Parcels of up to 2 kg ride in a light box under a drone. This is the box's bottom. Positions in mm from the box's centre line, y aft, heights from the bottom's underside.
- The box's outer shell comes down on both sides. Its inner faces are 298.5 apart and its lower edges 4 up. It is joined by 3 mm rivets at y = -95, 2 and 99, 11 up.
- The end walls stand at y = -130.5 and 135, and their flanges lie on the bottom. Rivets: x = ±100 at y = 124; x = ±94 and ±116 at y = -119.5. The front ones also hold the door's hinges beneath.
- Hard landings double the parcel's weight, to 40 N.
- Seams get sealant. Rain and salt spray reach the underside.
- One per drone, 100 drones a year.

The parcel's weight has to get from a wide flat area into the side walls, so the bottom is a shallow U whose sides rise inside the shell. It is cut from 0.76 mm 5052-H32, which bends without cracking and stands salt air, then folded twice and powder coated.

Outside it measures 298.5 mm, the same as the space between the shell's walls. Powder coat and sealant make it a few tenths too wide, and the shell's thin sides spring out by that much as they come down over it. The sides rise to 18 mm and overlap the shell by 14 mm. The rivets sit in the middle of that overlap, 7 mm from either edge, and sealant has a broad lap to fill. Six side rivets share 40 N, about 7 N each.

The bends have a 3.2 mm inside radius, four times the thickness. The ends stay open and straight, 265.5 mm apart, because the end walls bring their own flanges. All twelve holes are 3.2 mm and are cut in the flat sheet before bending.

The part in CadQuery (millimetres):

```python
"""Case floor, drawn where it sits on the drone: z runs up from the ground, and the floor's underside is at z = 46."""

import cadquery as cq

RIVET_HOLE = 3.2
CASE_W, CASE_BOTTOM, CASE_FRONT, CASE_BACK, CASE_T, CASE_R, FLANGE = 300, 46, -130.5, 135, 0.76, 3.2, 18
SEAM_Z = CASE_BOTTOM + 11
SEAM_YS = (-95, 2, 99)
END_XS = (-100, 100)
RIVET_IN = 11
HINGE_X = 105
HINGE_RIVETS = [(-11, 59), (11, 59), (0, 76)]

FLOOR_HALF = CASE_W / 2 - CASE_T
FRONT_ROW, BACK_ROW = CASE_FRONT + RIVET_IN, CASE_BACK - RIVET_IN
SEAM_RIVETS = [(y, SEAM_Z) for y in SEAM_YS]
LEAF_XS = [s * HINGE_X + x for s in (-1, 1) for x, _ in HINGE_RIVETS[:2]]
FLOOR_RIVETS = [(x, FRONT_ROW) for x in LEAF_XS] + [(x, BACK_ROW) for x in END_XS]


def channel_block(inset):
    """A block as long as the floor, its two lower edges rounded, set in from the sheet's outer face."""
    return (
        cq.Workplane("XY", origin=(0, CASE_FRONT, CASE_BOTTOM + inset))
        .box(2 * (FLOOR_HALF - inset), CASE_BACK - CASE_FRONT, FLANGE - inset, centered=(True, False, False))
        .edges("|Y and <Z")
        .fillet(CASE_R + CASE_T - inset)
    )


seam_holes = (
    cq.Workplane("YZ", origin=(-CASE_W, 0, 0))
    .pushPoints(SEAM_RIVETS)
    .circle(RIVET_HOLE / 2)
    .extrude(2 * CASE_W)
)
floor_holes = (
    cq.Workplane("XY", origin=(0, 0, CASE_BOTTOM))
    .pushPoints(FLOOR_RIVETS)
    .circle(RIVET_HOLE / 2)
    .extrude(2)
)

result = channel_block(0).cut(channel_block(CASE_T)).cut(seam_holes).cut(floor_holes)
```
